This plate is one of two that clamp the elbow's gearmotor at the end of a robot's upper arm. It also carries the elbow's fixed pivot.

All positions are from the elbow's axis, x towards the hand.

- Inner face: the gearbox, flat, 40 mm wide, with M4 threads at x = 13 and -27, y = ±14.
- Outer face: a pivot with a 19 mm foot. It has a 3.98 mm spigot, 2.5 mm long, on the axis, M3 threads at y = ±6.5, and a 3 mm pin at x = 6.5 that only sets its angle.
- Also on the outer face: four posts with M3 studs, 5 mm long, at x = -60 and -74, y = ±14. They carry an outer plate whose bearing is 87 mm beyond the posts' middle and must repeat within 0.1 mm.
- The two plates share 12 N m of bending in their plane.
- 5 a year, indoors.

With half of 12 N m on it, a 3 x 40 mm strip sees about 11 MPa across the rear gearbox holes. So 3 mm 5052 is ample, laser-cut to 111 x 40 mm.

The holes do the real work here. The pivot must sit true to the gearbox, so the 4.1 mm gearbox holes, the 4.02 mm spigot hole and the post holes are finished in one jig. The pin's hole is opened to 3.2 mm: the spigot already centres the pivot, and a tight second fit would fight it.

The pivot's screws come from the gearbox side, so they are countersunk and the gearbox lies flat over them. The four post holes are tapped M3.

Two 2.98 mm holes between the posts, 28 mm apart, grip dowels for the outer plate. They are reamed through both plates at once, and the outer plate's two are then opened to 3.02 mm to slip over the dowels. That 0.02 mm of play lets the outer bearing, 87 mm away, sit 0.02 x 87 / 28 = 0.06 mm to either side, so two fittings could differ by 0.12 mm, over the 0.1 mm allowed. The outer plate must therefore be turned the same way against its dowels each time, and held there while its screws are tightened; then the bearing returns to its place.

The model, in build123d:

```python
"""Tall upper far plate. x = 0 is the shoulder's axis and x = 154 the elbow's; z = 0 is the outer face, and the gearbox lies on z = 3."""

from collections import namedtuple
from build123d import *

SHEET = 3  # the plate's thickness
CLEAR = {3: 3.4, 4: 4.5, 5: 5.5}  # clearance holes, by thread
CLOSE = {3: 3.1, 4: 4.1}  # drilled holes that locate a plate on its screws
DOWEL_TIGHT = 2.98
DOWEL_LOOSE = 3.2  # the hole for a dowel that only clocks a piece about its spigot
CSK_D = 6.8  # countersink for an M3 head
FLAT = {4: 0.5, 6: 0.5, 8: 1}  # depth of a D-shaft's flat, by its diameter
LEAD_IN = 0.3  # chamfer at the mouth of a bore or seat, and on a shaft's end
TOP = (Align.CENTER, Align.CENTER, Align.MAX)
FLIP = Rot(180, 0, 0)
Worm = namedtuple("Worm", "nose back width thick can_d can_l shaft screw holes")
MIDDLE = Worm(20, 38, 40, 34, 31, 55, 8, 4, [(x, y) for x in (13, -27) for y in (-14, 14)])  # type 5840
Hub = namedtuple("Hub", "bore d pcd boss")
SHOULDER_HUB = Hub(8, 27, 20, 14)
SPIGOT_SEAT = 4.02
STUB_SCREW = 6.5
Link = namedtuple("Link", "length cheek_w heel cheek_end splice_x splice_y plate_w nose hub motor")
TALL_UPPER = Link(154, 40, 21, 101, (80, 94), 14, 40, 30, SHOULDER_HUB, MIDDLE)
SPLICE_EDGE = 7


def sized(points, d):
    return [(x, y, d) for x, y in points]


def blank(span, holes=(), corner=1.5):
    """A rectangle (x0, x1, y0, y1) with round holes (x, y, d)."""
    x0, x1, y0, y1 = span
    with BuildSketch() as face:
        with Locations(((x0 + x1) / 2, (y0 + y1) / 2)):
            RectangleRounded(x1 - x0, y1 - y0, corner)
        for x, y, d in holes:
            with Locations((x, y)):
                Circle(d / 2, mode=Mode.SUBTRACT)
    return face.sketch


def plate(span, holes=(), thickness=SHEET, corner=1.5, sunk=()):
    """A flat plate on z = 0; sunk: M3 holes countersunk from the top."""
    face = blank(span, holes, corner)
    with BuildPart() as part:
        extrude(face, thickness)
        for x, y in sunk:
            with Locations((x, y, thickness)):
                CounterSinkHole(CLEAR[3] / 2, CSK_D / 2, counter_sink_angle=90)
    return part.part


def with_lead_in(piece, mouth, d):
    """Chamfers the mouth of a bore; the mouth's z points out of the metal."""
    flat = FLAT.get(d, LEAD_IN)
    with BuildPart() as part:
        add(piece)
        with Locations(mouth):
            Cone(d / 2 - flat, d / 2 + LEAD_IN, flat + LEAD_IN, align=TOP, mode=Mode.SUBTRACT)
    return part.part


def with_lead_ins(piece, holes, top=None):
    """Chamfers holes (x, y, d) in the face z = 0, or in the face z = top."""
    for x, y, d in holes:
        piece = with_lead_in(piece, Pos(x, y, top) if top else Pos(x, y) * FLIP, d)
    return piece


STUB_SCREWS = [(0, s * STUB_SCREW) for s in (-1, 1)]
STUB_SEATS = [(0, 0, SPIGOT_SEAT), (STUB_SCREW, 0, DOWEL_LOOSE)]


def splice(link):
    return [(x, s * link.splice_y) for x in link.splice_x for s in (-1, 1)]


def splice_dowels(link):
    """They locate the outer plate on this one."""
    return [(sum(link.splice_x) / 2, s * link.splice_y) for s in (-1, 1)]


def far_plate_screws(link):
    return [(link.length + x, y) for x, y in STUB_SCREWS]


def link_plate(link, driven):
    span = (link.splice_x[0] - SPLICE_EDGE, link.length + link.nose, -link.plate_w / 2, link.plate_w / 2)
    holes = sized(splice(link), 3) + [(link.length + x, y, (CLEAR if driven else CLOSE)[link.motor.screw]) for x, y in link.motor.holes]
    if driven:
        return plate(span, holes + [(link.length, 0, link.motor.shaft + 2)])
    seats = [(link.length + x, y, d) for x, y, d in STUB_SEATS] + sized(splice_dowels(link), DOWEL_TIGHT)
    return with_lead_ins(plate(span, holes + seats, sunk=far_plate_screws(link)), seats)


result = link_plate(TALL_UPPER, False)
```
